Eight capped microtubes (body 10.8 mm, rim 13 mm, 39 mm below the rim, 3 g full) spin in this part at 7000 rpm, with their tips at a radius of at least 46.5 mm; each pulls outward with up to 79 N. The datum is the height where the hub's cone is 8.5 mm across; from there it narrows upward at 15° per side for 3.4 mm. Above it the hub has a 6.4 mm ridge at 5 mm, then a blade 2.4 mm thick and 5 mm wide from 6.5 to 11.4 mm, which drives the part from any starting angle. A 0.8 mm wire hairpin, its legs 6.4 mm apart between centres and 4.3 mm up, must be carried in it and free to spread. The deck lies 14 mm below the datum. It is pulled off by hand and washed in detergent. Make 20,000 a year.

Tubes at 45°, with mouths on a radius of 19.8 mm, put a round tip at 49 mm and keep it about 4 mm off the deck. The 79 N then splits into 56 N along the tube and 56 N across it. The rim takes the first on the bowl's cone; a cradle under the skirt takes the second.

Glass-filled nylon is stiff and strong enough to mould thin, and a gate on the axis keeps it balanced. Slanted holes would normally need eight slides. Here each 11 mm hole is half trough above and half cradle below, so the two mould halves meet inside it and draw straight. Webs of 1.3 mm between the holes tie skirt to bowl.

The socket copies the hub's cone for centring without play. Two pointed dogs above it turn the blade into line. Slots 1 mm high hold the hairpin's legs, and a rib places its bow. The slots are closed above and below, so the mould still needs two slides for them, one from each side of the socket.

The part in FreeCAD (millimetres):

```python
"""Rotor. The origin is in the mouth of the socket, which sits on the hub's cone."""

import FreeCAD as App
import Part
from FreeCAD import Vector
from math import radians, sin, tan

RIB = 1.3
PLAY = 0.3
PLACES = 8
TUBE_HOLE = 11
TUBE_ANGLE = 45
LEAD_IN = 0.5
MOUTH_R, MOUTH_Z, BOSS_Z, EAVE_Z, DIMPLE = 19.8, 19, 13.5, 9.3, 0.7
SOCKET_R, SOCKET_H, BORE_H, BORE_PLAY, DOG_ANGLE, TROUGH_L, CRADLE_L, TIE_Z = 5.8, 9, 11.8, 0.1, 50, 9, 21, 10
CLIP_WIRE = 0.8
CLIP_R = 3.2
CLIP_Z = 4.3
CLIP_SLOT = 1
CLIP_LEG = 9.5
CONE_D, CONE_H, CONE_ANGLE = 8.5, 3.4, 15
RIDGE_D = 6.4
RIDGE_Z = 5
TIP_D = 5
BLADE_Z = 6.5
BLADE_T = 2.4
TUBE_MOUTH = App.Placement(Vector(MOUTH_R, 0, MOUTH_Z), App.Rotation(Vector(0, 1, 0), 180 - TUBE_ANGLE))
Z_AXIS = Vector(0, 0, 1)


def outline(points):
    """A face through corners (u, v) in the XZ plane; a third number rounds that corner."""
    corners = [Vector(p[0], 0, p[1]) for p in points]
    path = []
    for k, corner in enumerate(corners):
        if len(points[k]) == 2:
            path.append([corner])
            continue
        radius = points[k][2]
        u = (corners[k - 1] - corner).normalize()
        v = (corners[(k + 1) % len(corners)] - corner).normalize()
        half = u.getAngle(v) / 2
        path.append([corner + u * (radius / tan(half)),
                     corner + (u + v).normalize() * (radius / sin(half) - radius),
                     corner + v * (radius / tan(half))])
    edges = []
    for here, after in zip(path, path[1:] + path[:1]):
        if len(here) == 3:
            edges.append(Part.Arc(*here).toShape())
        edges.append(Part.LineSegment(here[-1], after[0]).toShape())
    return Part.Face(Part.Wire(edges))


def turned(points):
    """An outline (r, z) revolved about z."""
    return outline(points).revolve(Vector(0, 0, 0), Z_AXIS, 360)


def across(points, width=240):
    """An outline (y, z) extruded to both sides along x."""
    face = outline(points).rotated(Vector(0, 0, 0), Z_AXIS, 90)
    return face.translated(Vector(-width / 2, 0, 0)).extrude(Vector(width, 0, 0))


def drafted(points, z, height, taper):
    """A convex, counterclockwise polygon (x, y) extruded from z, its sides leaning in by the taper."""
    inset = abs(height) * tan(radians(taper))
    start = [Vector(x, y, z) for x, y in points]
    end = []
    for k, corner in enumerate(start):
        u = (corner - start[k - 1]).normalize()
        v = (start[(k + 1) % len(start)] - corner).normalize()
        end.append(corner + (v - u) * (inset / u.cross(v).z) + Vector(0, 0, height))
    return Part.makeLoft([Part.makePolygon(p + p[:1]) for p in (start, end)], True, True)


def around(shape, start=0):
    """Copies of a shape at all places around z."""
    return [shape.rotated(Vector(0, 0, 0), Z_AXIS, start + 360 * k / PLACES) for k in range(PLACES)]


def cone_r(z):
    return CONE_D / 2 - z * tan(radians(CONE_ANGLE))


def shut_off():
    """The steep wedge on whose flats the mould's halves meet in the first tube hole: the trough lies inside it, the cradle outside."""
    return drafted([(10, -9), (19.5, -9), (22.4, -2), (22.4, 2), (19.5, 9), (10, 9)], 26, -21, 3)


def clip_slots(reach=2 * SOCKET_R):
    z = CLIP_Z - CLIP_WIRE / 2
    slots = Part.makeBox(2 * SOCKET_R, 2 * reach, CLIP_SLOT, Vector(-SOCKET_R, -reach, z))
    return slots.cut(Part.makeBox(2 * SOCKET_R, TIP_D, CLIP_SLOT, Vector(-SOCKET_R, -TIP_D / 2, z)))


mouth, pilot, tip = TUBE_MOUTH.toMatrix(), (RIDGE_D + BORE_PLAY) / 2, (TIP_D + BORE_PLAY) / 2
# a trough under each hole bears the tube at rest, and a cradle under the skirt bears it in the spin
trough = Part.makeCylinder(TUBE_HOLE / 2 + 1.5, TROUGH_L - 2, Vector(0, 0, 2)).transformed(mouth).common(shut_off())
hole = Part.makeCylinder(TUBE_HOLE / 2, CRADLE_L + 1, Vector(0, 0, -1)).transformed(mouth)
above, below = [Part.makeBox(4, TUBE_HOLE + 0.1, 6, Vector(x, -TUBE_HOLE / 2 - 0.05, -1)).transformed(mouth) for x in (-4, 0)]

# two pointed dogs turn the hub's blade into line; they take its torque only once the clip has caught
eaves = BLADE_Z + PLAY + pilot * tan(radians(DOG_ANGLE))
dogs = outline([(0, BLADE_Z + PLAY), (pilot, eaves), (pilot, BORE_H + 0.5), (-pilot, BORE_H + 0.5), (-pilot, eaves)])
dogs = dogs.translated(Vector(0, -pilot, 0)).extrude(Vector(0, 2 * pilot, 0))
flare = [(tip - 0.1, BLADE_Z), (BLADE_T / 2 + 0.07, eaves - 0.5), (BLADE_T / 2 + 0.03, BOSS_Z)]
dogs = dogs.cut(across(flare + [(-y, z) for y, z in flare[::-1]]))

# a dimple in the boss is where the sprue is drilled off
rotor = turned([(0, BOSS_Z - DIMPLE), (1.2, BOSS_Z), (5.4, BOSS_Z, 0.5), (7.3, 11.5, 0.5), (12.3, 11.5, 0.8), (26.1, 25.3, 2.2), (30.2, 21.2, 1.5), (30.4, 19.7, 0.8), (38.5, 11.6, 0.8), (38.6, EAVE_Z),
                (35.8, EAVE_Z), (25.05, 20.05), (14, SOCKET_H, 2), (SOCKET_R + 0.1, SOCKET_H, 1), (SOCKET_R, 0), (cone_r(0), 0), (cone_r(CONE_H + 0.2), CONE_H + 0.2),
                (pilot, RIDGE_Z + 0.5), (tip + 0.04, BLADE_Z + 0.2), (tip, BORE_H), (0, BORE_H)])
rotor = rotor.rotated(Vector(0, 0, 0), Z_AXIS, 180 / PLACES)
rotor = rotor.multiFuse(around(trough)).cut(around(hole))
bowl = max([f for f in rotor.Faces if len(f.Wires) == PLACES + 1], key=lambda f: f.CenterOfMass.z)
rotor = rotor.makeChamfer(LEAD_IN, [e for e in bowl.Edges if not isinstance(e.Curve, (Part.Line, Part.Circle))])
# each hole's sides run straight up from its trough and straight down from its cradle, so that it draws from the mould
rotor = rotor.cut(around(above.common(shut_off())) + around(below.cut(shut_off())))
# webs between the holes tie the skirt to the bowl
web = across([(14, TIE_Z), (36, TIE_Z), (25, 21.5)]).common(
    drafted([(-RIB / 2, -40), (RIB / 2, -40), (RIB / 2, 40), (-RIB / 2, 40)], TIE_Z, 12, -1))
rotor = rotor.multiFuse(around(web, 180 / PLACES) + [dogs])
# slots for the clip's legs, and a rib that places its bow
rotor = rotor.cut(clip_slots())
rib_end = CLIP_LEG + CLIP_R - CLIP_WIRE
rib = drafted([(CONE_D / 2, -RIB / 2), (rib_end, -RIB / 2), (rib_end, RIB / 2), (CONE_D / 2, RIB / 2)],
              CLIP_Z - 1.3, SOCKET_H - 2, -0.5)
rotor = rotor.multiFuse([rib, rib.rotated(Vector(0, 0, 0), Z_AXIS, 180)])

result = rotor.removeSplitter()
Part.show(result)
```
